Two deck lids of a tractor hull meet at a seam across the hull and are hinged there. One crosspiece under the seam must carry the hinges and give both lids' seals a flat seat.

Datum: seam line, with the top face of the side rails as height zero.

- It fits between two side rails, 38.1 mm high, whose inner faces are 754.3 mm apart.
- A 3 mm bulkhead stands under the seam line, its top edge 38.1 mm below zero.
- On top, each lid's foam seal covers a band from 14 to 24 mm from the seam. Four hinge lugs, 14 mm long, stand on the seam itself.
- Underneath, a gas strut's lug is welded on each side, reaching 33.5 mm from the seam. The struts push with 250 N and 150 N.
- Each seal presses with about 120 N along this piece.
- Rain and snow reach the seam. One per machine, 100 a year.

The seals settle the width. Their outer edges lie 24 mm from the seam, so a 38.1 mm square tube, which reaches only 19 mm, would leave them hanging. A 76.2 x 38.1 mm tube reaches 38.1 mm. Even after its 3 mm corner radii it has 35 mm of flat on each side, which also takes the strut lugs underneath.

The 38.1 mm height fills the space between bulkhead and seal plane exactly, so the top runs level with the side rails. The side rails' rounded edges leave a groove at each joint, 3 mm wide and deep. It is filled with weld and ground flush, so that the seals cross the joints without a step.

The loads are a few hundred newtons, so S235 with a 2.4 mm wall is enough. A closed section also resists the twist from struts that push on one side of the seam.

The rail is one square saw cut at each end, 754.3 mm long, welded in and powder coated. It needs no holes, since lugs and seals are welded and glued on.

The model, in CadQuery:

```python
"""Middle rail, lying along x with the seam line above its middle. The origin is the tube's centre, so the brief's height zero is at z = 19.05."""

import cadquery as cq

PL5 = 4.76
TUBE = 38.1
TUBE_WALL = 2.4
HULL_HALF = 420
INNER = HULL_HALF - PL5
MID_RAIL_WIDE = 76.2
OPENING = INNER - TUBE
length = 2 * OPENING
wide = MID_RAIL_WIDE
high = TUBE
wall = TUBE_WALL

outer = cq.Workplane("XY").box(length, wide, high).edges("|X").fillet(wall + 0.6)
inner = (
    cq.Workplane("XY")
    .box(length, wide - 2 * wall, high - 2 * wall)
    .edges("|X")
    .fillet(0.6)
)

result = outer.cut(inner)
```
